Design one half of a tilting camera housing, the half with the daylight window. Datum: the tilt axis y, from the seam at y = 0; the camera looks toward -x, mm.

The other half is a cup of 65 outside and 62.8 inside radius, with 3.2 mm screw holes along y at (x, z) = (56, 0) and (0, ±56). A 2 mm camera plate, 121 in diameter, lies centred on the seam with holes at the same places.

At the end a hollow trunnion passes out: neck 17.5, flange 30 x 2 inside with its outer face at y = 53, three holes on a 24 circle. A fixed cheek stands at y = 59, and a bridge 68 above the axis.

The window is glass, 44 x 2, centred at y 30 with its outer face at x -59. The lens, 36 in diameter, ends at x -52. Dust must stay out. The complete drum pulls with 40 N in a hard landing. 50 a year.

Window seat, screw bosses and trunnion pad all grow out of one thin cup. At 50 a year that suits printed PA12, with no mould to pay for.

The cup has the other half's 65 mm radius and a 2.2 mm wall. It ends at y = 58, 1 mm short of the cheek, and clears the bridge by 3 mm.

A 3 mm lip at the seam slides inside the other half with 0.25 mm of play. It stops grit, but fine dust passes a gap of that size, so the lip alone doesn't keep dust out. A thin bead of neutral-cure silicone, laid round the lip's root just before the halves are screwed together, closes the gap. Opening the drum breaks the bead, so it is cleaned off and laid anew each time. Three bosses with 2.3 mm pilot holes take tapping screws. They start at y = 1, so they clamp the camera plate. None sits at the front, where the window is.

The glass is bonded into a 44.3 mm recess, and a 40 mm opening behind it leaves a ledge all round. It is sunk below the drum's surface, which guards it from knocks.

At the end the wall thickens to 5 mm, which gives the trunnion's screws their hold.

CAD program (CadQuery, mm):

```python
"""Day drum."""

import math
import cadquery as cq


def polar(r, angle):
    return r * math.cos(math.radians(angle)), r * math.sin(math.radians(angle))


def circle_of(d, count=4, first=45):
    return [polar(d / 2, first + 360 * k / count) for k in range(count)]


DRUM_R = 65
DRUM_END = 58
DRUM_WALL = 2.2
DRUM_EDGE = 3
TRUNNION_Y = 51
TRUNNION_FLANGE = 30
TRUNNION_T = 2
TRUNNION_D = 17.5
TRUNNION_SCREWS = circle_of(24, 3, 0)
DRUM_SCREWS = [polar(56, a) for a in (0, 90, 270)]
CHASSIS_T = 2
DAY = (30, 44)  # y and diameter of the window
WINDOW_R, WINDOW_T = 59, 2


def pin(d, start, end, points=((0, 0),)):
    """Cylinders along Y, from start to end, at the given (x, z) points."""
    return (
        cq.Workplane("XZ", origin=(0, start, 0))
        .pushPoints(points)
        .circle(d / 2)
        .extrude(start - end)
    )


def window(d, x):
    """Cylinder on the window's axis, from x out through the drum wall."""
    return cq.Workplane("YZ", origin=(x, window_y, 0)).circle(d / 2).extrude(-20)


inner, (window_y, window_d) = DRUM_R - DRUM_WALL, DAY

room = (
    pin(2 * inner, 0, DRUM_END - DRUM_WALL)
    .cut(window(window_d + 7, 4.5 - WINDOW_R))
    .cut(pin(9, CHASSIS_T / 2, DRUM_END, DRUM_SCREWS))
    .cut(pin(5, 4, DRUM_END, [(x * 1.1, z * 1.1) for x, z in DRUM_SCREWS]))
    .cut(pin(TRUNNION_FLANGE + 4, TRUNNION_Y + TRUNNION_T, DRUM_END))
)

drum = (
    pin(2 * DRUM_R, 0, DRUM_END)
    .faces(">Y")
    .edges()
    .fillet(DRUM_EDGE)
    .cut(room)
    .cut(window(window_d + 3, -WINDOW_R))
    .cut(window(window_d + 0.3, WINDOW_T - WINDOW_R))
    .cut(window(window_d - 4, 5 - WINDOW_R))
)

# lip under the seam; a bead of silicone round its root keeps fine dust out
lip = cq.Workplane("XZ").circle(inner - 0.25).circle(inner - 1.6).extrude(3)
root = cq.Workplane("XZ").circle(inner + 0.5).circle(inner - 1.6).extrude(-3)

result = (
    drum.union(root)
    .union(lip)
    .cut(pin(TRUNNION_D + 0.2, TRUNNION_Y, DRUM_END))
    .cut(pin(1.7, TRUNNION_Y, DRUM_END, TRUNNION_SCREWS))
    .cut(pin(2.3, 0, 12, DRUM_SCREWS))
)
```
